Four arms of a small quadcopter are clamped at their roots between a main plate and this piece, on which each root pushes with 40 N at its inner screw under full thrust. From its centre, M3 button screws with 5.7 mm heads pass at (±15.25, ±15.25) and (±32.3, ±27.5) mm, through 4 mm arms and the 3 mm main plate; the outer screws are stock, 10 mm long, and may not stand out of the main plate's far face. M3 board screws pass at (±10, ±10), and a 2.9 mm flat assembly key passes midway between the two screws of each arm, its long side on the line through them. We need 10,000 a year.

The piece has to press on four roots and tie them together, with little mass in between. Routed carbon sheet does that as a flat cross: four round-ended legs, 14.6 mm wide, along the arms, joined by concave flanks.

The thickness follows from the screws. Three millimetres here, 4 in the arm and 3 in the main plate make 10 mm, so a stock 10 mm screw ends level with the far face.

The screw holes are 3.2 mm, with a 0.3 mm lead-in on the face for the heads, which is up in the one set-up. A leg leaves 5.7 mm of carbon on each side of a hole, and the 40 N passes straight into the screw head there. The board screws get 4 mm holes, which leave them room. Each leg has a 10 x 3 mm slot for the key, and two triangular windows take mass out of the middle.

The model, in CadQuery:

```python
"""Brace."""

import math
import cadquery as cq

BRACE_T = 3
CORNER_R = 0.8  # inside corners, for a 1.5 mm cutter
M3_HOLE = 3.2  # 0.2 of play on the screws
LEAD_IN = 0.3  # chamfer where a screw or tab enters, on one face of a plate only
STACK = 30.5  # flight controller pattern 30.5 x 30.5, M3
SMALL_STACK = 20  # small board pattern 20 x 20
ARM_ANGLE = 35.7  # from the cross axis
ROOT_PITCH = 21  # inner to outer arm screw
ROOT_SLOT = (10, 3)  # between the two screws, in bottom plate, arm and brace
LEG_W = 14.6
BRACE_END_R, BRACE_SIDE_R = 33, 17.3
BRACE_HOLE = 4  # the small board's screws pass through here, between the arm roots
KITE = (1.6, 4.6, 9.1, 10.2, 3)
SIDES = (1, -1)
QUARTERS = ((1, 1), (-1, 1), (-1, -1), (1, -1))


def polar(length, angle, origin=(0, 0)):
    return origin[0] + length * math.cos(math.radians(angle)), origin[1] + length * math.sin(math.radians(angle))


def on_arms(along):
    """The four places on the arms' centre lines that lie so far out from the inner screws, x pointing outward."""
    x, y = polar(along, ARM_ANGLE, (STACK / 2, STACK / 2))
    turns = (ARM_ANGLE, 180 - ARM_ANGLE, 180 + ARM_ANGLE, -ARM_ANGLE)
    return [cq.Location((sx * x, sy * y, 0), (0, 0, 1), turn) for (sx, sy), turn in zip(QUARTERS, turns)]


INNER_SCREWS = [at.toTuple()[0][:2] for at in on_arms(0)]
OUTER_SCREWS = [at.toTuple()[0][:2] for at in on_arms(ROOT_PITCH)]


def kite(tip, half_width, y, crown, crown_r):
    return (
        cq.Workplane("XY")
        .polyline([(0, tip), (half_width, y), (0, crown), (-half_width, y)])
        .close()
        .extrude(BRACE_T)
        .edges("|Z and (not >Y)")
        .fillet(CORNER_R)
        .edges("|Z and >Y")
        .fillet(crown_r)
    )


def cross(width, end_r, side_r):
    """Four round-ended legs along the arms, joined by concave flanks."""
    inside = STACK / 2 / math.cos(math.radians(ARM_ANGLE))
    legs = (
        cq.Workplane("XY")
        .pushPoints(on_arms((ROOT_PITCH - inside) / 2)[:1])
        .slot2D(ROOT_PITCH + inside + width, width)
        .extrude(BRACE_T)
        .mirror("YZ", union=True)
        .mirror("XZ", union=True)
    )
    for side in SIDES:
        for x, y, radius in ((0, side * width, end_r), (side * width / 2, 0, side_r)):
            legs = legs.edges(cq.selectors.NearestToPointSelector((x, y, BRACE_T / 2))).fillet(radius)
    return legs


root_slots = cq.Workplane("XY").pushPoints(on_arms(ROOT_PITCH / 2)).slot2D(*ROOT_SLOT).extrude(BRACE_T)

brace = (
    cross(LEG_W, BRACE_END_R, BRACE_SIDE_R)
    .cut(root_slots)
    .cut(kite(*KITE).mirror("XZ", union=True))
    .faces(">Z")
    .workplane(origin=(0, 0, 0))
    .rarray(SMALL_STACK, SMALL_STACK, 2, 2)
    .hole(BRACE_HOLE)
    # Holes for the arm screws, with a lead-in in the upper face
    .faces(">Z")
    .workplane(origin=(0, 0, 0))
    .pushPoints(INNER_SCREWS + OUTER_SCREWS)
    .cskHole(M3_HOLE, M3_HOLE + 2 * LEAD_IN, 90)
)

result = brace
```
